- Passes the push of a track tensioner's rod round the idler wheel to the two blocks that carry its shaft.
- Datum: the idler's axis and middle plane, x backward.
- Idler: the rim is 215 mm in radius and 62 mm to each side; a middle flange, 19 mm to each side, reaches 229 mm.
- Blocks: flat rear faces at x 160, from 82 to 138 mm out, with M12 threads 120 mm out, level with the axis and 42 mm above it.
- Rod: 50 mm in diameter, 21 mm above the idler's axis, ending at x 312. A level 35 mm pin crosses it at x 338, and it must be able to rock by a degree.
- The frame's walls stand 140 mm out. Behind x 347 the opening narrows to 110 mm out on each side, and the part moves back by up to 130 mm.
- Force: 201 kN. Mud. 200 a year.

A fork in one plane can be flame-cut from plate, so it is 70 mm S355 with only its fits machined.

Its arms run 70 to 100 mm out: 8 mm beside the idler's rim and 10 mm inside the narrow opening. The throat lies at x 250, 21 mm behind the wheel's flange. Feet, 25 mm thick, spread to 134 mm and take four M12 screws.

Each arm carries 100.5 kN on 30 × 70 mm, or 48 MPa. If the foot bears evenly, the force sits 23 mm off the arm's middle and adds 220 MPa. The sum, 268, stays below the plate's yield of 325.

The rod enters a 52 mm socket, 60 mm deep, and stops 2 mm short of its floor, so the pin takes the force and the rod can rock. The nose leaves 24 mm of steel on each side of the socket: 120 MPa under the pin.

CAD program (build123d, mm):

```python
"""Yoke. The origin lies on the rod's axis, 21 mm above the idler's, and x runs forward: the brief's x 160 is -160 here."""

from build123d import *

LEAD = 1  # lead-in chamfer of bores and shaft ends
CLEAR_M12 = 13.5
BLOCK_BACK = 160
YOKE_T, YOKE_IN, YOKE_OUT, YOKE_FOOT, YOKE_FOOT_OUT, YOKE_THROAT, YOKE_BACK = 70, 70, 100, 25, 134, 250, 370
YOKE_NOSE = 50
YOKE_NOSE_L = 60
YOKE_BOLT_W = 120
YOKE_SOCKET = 60
YOKE_SOCKET_D = 52
YOKE_PIN_D = 35
YOKE_PIN_AT = 32
YOKE_PIN_X = YOKE_PIN_AT - YOKE_BACK
THRUST_RISE = 21  # the rod's axis lies so far above the idler's, and the screws so far above and below the rod's


def outline(points, corner=0, plane=Plane.XY):
    with BuildSketch(plane) as sketch:
        Polygon(*points, align=None)
        if corner:
            fillet(sketch.vertices(), corner)
    return sketch.sketch


def turned(profile):
    """The body that a profile of (radius, z) sweeps about Z."""
    with BuildPart() as body:
        revolve(outline(profile, plane=Plane.XZ), Axis.Z)
    return body.part


def rod(d, at, along, length):
    return Solid.make_cylinder(d / 2, length, Plane(at, z_dir=along))


def yoke_outline(stock=0):
    foot, heel = stock - BLOCK_BACK, -BLOCK_BACK - YOKE_FOOT
    half = [(-YOKE_BACK, YOKE_NOSE), (YOKE_NOSE_L - YOKE_BACK, YOKE_NOSE), (-YOKE_THROAT - YOKE_FOOT, YOKE_OUT), (heel, YOKE_OUT), (heel, YOKE_FOOT_OUT),
            (foot, YOKE_FOOT_OUT), (foot, YOKE_IN), (-YOKE_THROAT, YOKE_IN)]
    with BuildSketch() as sketch:
        Polygon(*[(x, -y) for x, y in half], *half[::-1], align=None)
        fillet(sketch.vertices().filter_by(lambda v: -YOKE_BACK < v.X <= -YOKE_THROAT), 20)
        fillet(sketch.vertices().filter_by(lambda v: v.X == -YOKE_BACK or v.X == heel and abs(v.Y) == YOKE_OUT), 6)
    return sketch.sketch


# The push rod is hinged in its socket on a level pin. So the slide blocks take the moment of the raised thrust on their rails
# (18 kN at each end in a stall), and the rod takes none; the yoke rocks by a degree on the pin
with BuildPart() as yoke:
    extrude(yoke_outline(), YOKE_T / 2, both=True)
    r = YOKE_SOCKET_D / 2
    with Locations(Plane.YZ.offset(-YOKE_BACK)):
        add(turned([(0, 0), (r + LEAD, 0), (r, LEAD), (r, YOKE_SOCKET), (0, YOKE_SOCKET)]), mode=Mode.SUBTRACT)
    r = YOKE_PIN_D / 2
    with Locations(Plane((YOKE_PIN_X, 0, 0), z_dir=(0, 1, 0))):
        add(turned([(0, -YOKE_NOSE), (r, -YOKE_NOSE), (r, YOKE_NOSE - LEAD), (r + LEAD, YOKE_NOSE), (0, YOKE_NOSE)]), mode=Mode.SUBTRACT)
    add([rod(CLEAR_M12, (-BLOCK_BACK, a * YOKE_BOLT_W, b * THRUST_RISE), (-1, 0, 0), YOKE_FOOT) for a in (1, -1) for b in (1, -1)], mode=Mode.SUBTRACT)

result = yoke.part
```
